Between a toy robot's shoulder and its forearm, this piece must roll about its own length and let the elbow bend at least 90 degrees each way, holding any pose by friction. From the shoulder's front face, a 4.2 mm bore runs 10 mm deep, with side windows whose near edges lie 8 mm in; the elbow axis is 13 mm in front of that face and square to the arm. The forearm is a fork in two halves that close round the elbow, with a 3.2 mm slot and 2.6 mm cross bores; it extends 3.6 mm behind the axis and 4.3 mm to each side in the plane of bending. Forearm and claw weigh under 5 g and reach 54 mm past the elbow, and 60,000 arms are made a year.

Two friction joints in one small piece call for a plastic that springs, so I mould it in ABS, parted along its middle.

For the roll, a split pin enters the shoulder. Crush ribs 4.3 mm across near its root give the friction in the 4.2 mm bore, and two barbs catch in the windows. The slit starts 2.4 mm from the root, which leaves 5.8 mm of prong up to the barbs, and each prong closes by 0.25 mm on the way in.

For the elbow, a 3.0 mm lug fits the 3.2 mm slot and has a ribbed pin on each face, 2.7 mm over the ribs. The fork's halves close over these, so they need no snap.

The body between is 9.6 mm across and ends 5.6 mm short of the elbow axis. At 90 degrees that leaves 1.3 mm beside the fork. Two pockets from one side core it out, with a 1.2 mm web between them.

CAD program (FreeCAD, mm):

```python
"""Upper arm. X runs along it: the shoulder's front face lies at X = 10, and the elbow axis, parallel to Z, at X = 23."""

import math
import FreeCAD as App
import Part
from FreeCAD import Vector

DRAFT = 1  # degrees, on walls
NO_DRAFT = 3  # faces no taller than this, and fits and bearings, stay square
TIGHT = 0.1  # a press fit is this much larger than its hole: small ones on four crush ribs only
RIB_WIDTH, RIB_ROOM = 0.3, 0.16  # a crush rib, and the clearance between the ribs
PLAY = 0.2  # running clearance
LEAD_IN = 0.3
TIGHT_BARB = 0.25
BARB_LENGTH, BARB_WIDTH, SLIT = 1.3, 1.8, 1.4  # the barbs are narrow, so that they pass the hole well before the slit shuts


def polar(radius, angle, about=(0, 0)):
    return Vector(about[0] + radius * math.cos(math.radians(angle)), about[1] + radius * math.sin(math.radians(angle)), 0)


def bow(radius, start, end, about=(0, 0)):
    """For contour: an arc between two angles."""
    return polar(radius, start, about), polar(radius, (start + end) / 2, about), polar(radius, end, about)


SHOULDER_FRONT = 10
ARM_ROD, ARM_ROD_GRIP, ARM_ROD_SOLID = 4.2, 8, 2.4
BULGE_D, BULGE_END, ELBOW, ELBOW_LUG_R, ELBOW_LUG_THICK, ELBOW_PIN = 9.6, 17.4, 23, 3, 3, 2.6


def contour(*bows):
    """A closed outline of arcs, joined by straight lines."""
    edges = []
    for k, arc in enumerate(bows):
        edges.append(Part.LineSegment(bows[k - 1][2], arc[0]).toShape())
        edges.append(Part.Arc(*arc).toShape())
    return Part.Wire(edges)


def rectangle(x0, x1, y0, y1, radius):
    """A rectangle with round corners."""
    return contour(
        bow(radius, 180, 270, (x0 + radius, y0 + radius)),
        bow(radius, 270, 360, (x1 - radius, y0 + radius)),
        bow(radius, 0, 90, (x1 - radius, y1 - radius)),
        bow(radius, 90, 180, (x0 + radius, y1 - radius)),
    )


def oblong(length, width, at=(0, 0)):
    """A slot with round ends, by its overall length."""
    reach = (length - width) / 2
    return contour(bow(width / 2, -90, 90, (at[0] + reach, at[1])), bow(width / 2, 90, 270, (at[0] - reach, at[1])))


def prism(outline, base, top):
    """The outline, extruded from the level base to the level top."""
    return Part.Face(outline.translated(Vector(0, 0, base))).extrude(Vector(0, 0, top - base))


def pocket(x0, x1, y0, y1, radius, mouth, floor):
    """The room of a rectangular pocket, which narrows by its draft from mouth to floor."""
    inset = abs(mouth - floor) * math.tan(math.radians(DRAFT))
    wide = rectangle(x0, x1, y0, y1, radius)
    narrow = rectangle(x0 + inset, x1 - inset, y0 + inset, y1 - inset, radius - inset)
    return Part.makeLoft([wide.translated(Vector(0, 0, mouth)), narrow.translated(Vector(0, 0, floor))], True, True)


def lathed(*profile):
    """The solid that a profile of (radius, height) points sweeps round Z."""
    points = [Vector(r, 0, z) for r, z in profile]
    return Part.Face(Part.makePolygon(points + points[:1])).revolve(Vector(0, 0, 0), Vector(0, 0, 1), 360)


def pin(d, base, top, lead):
    """A round pin, d across, with a lead-in at its tip."""
    way = math.copysign(1, top - base)
    return lathed((0, base), (d / 2, base), (d / 2, top - way * lead), (d / 2 - lead, top), (0, top))


def ribbed_outline(body, crest):
    """A circle with four crush ribs whose crests lie on the diameter crest."""
    land, foot, bows = math.degrees(RIB_WIDTH / crest), math.degrees((RIB_WIDTH + RIB_ROOM) / body), []
    for turn in (45, 135, 225, 315):
        bows.append(bow(crest / 2, turn - land, turn + land))
        bows.append(bow(body / 2, turn + foot, turn + 90 - foot))
    return contour(*bows)


def ribbed_pin(hole, base, top, lead=LEAD_IN):
    """A pin that grips in a plain hole of that size."""
    return prism(ribbed_outline(hole - RIB_ROOM, hole + TIGHT), base, top).common(pin(hole + 2 * TIGHT, base, top, lead + TIGHT))


def snap_pin(hole, start, grip, slit, width=SLIT):
    """A pin along Z: crush ribs near its root hold its setting, and two barbs beyond grip keep it in.
    Its slit, which lies in the YZ plane, reaches down to the level slit."""
    radius, barb, tip = (hole - RIB_ROOM) / 2, hole / 2 + TIGHT_BARB, grip + BARB_LENGTH
    shank = pin(2 * radius, start, tip, RIB_ROOM)
    head = lathed((0, grip), (barb, grip), (barb, grip + 0.3), (radius - RIB_ROOM, tip), (0, tip))
    barbs = head.common(Part.makeBox(2 * hole, BARB_WIDTH, BARB_LENGTH, Vector(-hole, -BARB_WIDTH / 2, grip)))
    ribs = ribbed_pin(hole, start, min(grip - 1, start + NO_DRAFT), RIB_ROOM)
    gap = Part.makeBox(width, 2 * hole, tip + 1 - slit, Vector(-width / 2, -hole, slit))
    return shank.multiFuse([ribs, barbs]).removeSplitter().cut(gap)


radius, start = BULGE_D / 2, SHOULDER_FRONT + 0.1

# the bulge, turned round X
corner = 4
middle = corner * math.sqrt(0.5)
outline = Part.makePolygon([
    Vector(BULGE_END, 0, corner - radius),
    Vector(BULGE_END, 0, 0),
    Vector(start, 0, 0),
    Vector(start, 0, -(ARM_ROD / 2 + 0.9)),
    Vector(start + 0.3, 0, -radius),
    Vector(BULGE_END - corner, 0, -radius),
])
rounding = Part.Arc(
    Vector(BULGE_END - corner, 0, -radius),
    Vector(BULGE_END - corner + middle, 0, corner - radius - middle),
    Vector(BULGE_END, 0, corner - radius),
).toShape()
part = Part.Face(Part.Wire(outline.Edges + [rounding])).revolve(Vector(0, 0, 0), Vector(1, 0, 0), 360)

lug = oblong(ELBOW - start + ELBOW_LUG_R - 1, 2 * ELBOW_LUG_R, ((ELBOW + start + ELBOW_LUG_R + 1) / 2, 0))
part = part.fuse(prism(lug, -ELBOW_LUG_THICK / 2, ELBOW_LUG_THICK / 2)).removeSplitter()

for s in (1, -1):
    y0, y1 = sorted((s * 0.6, s * 3.1))
    part = part.cut(pocket(start + 1.5, BULGE_END - 2.2, y0, y1, 0.5, radius, -1.8))  # both cored from the +Z side
    elbow_pin = ribbed_pin(ELBOW_PIN, s * ELBOW_LUG_THICK / 2, s * (ELBOW_LUG_THICK / 2 + 2.4))
    part = part.fuse(elbow_pin.translated(Vector(ELBOW, 0, 0)))

placement = App.Placement(Vector(start, 0, 0), App.Rotation(Vector(1, 0, 0), 90) * App.Rotation(Vector(0, 1, 0), -90))
rod = snap_pin(ARM_ROD, 0, ARM_ROD_GRIP + PLAY, ARM_ROD_SOLID)
part = part.fuse(rod.transformed(placement.toMatrix())).removeSplitter()

result = part
Part.show(result)
```
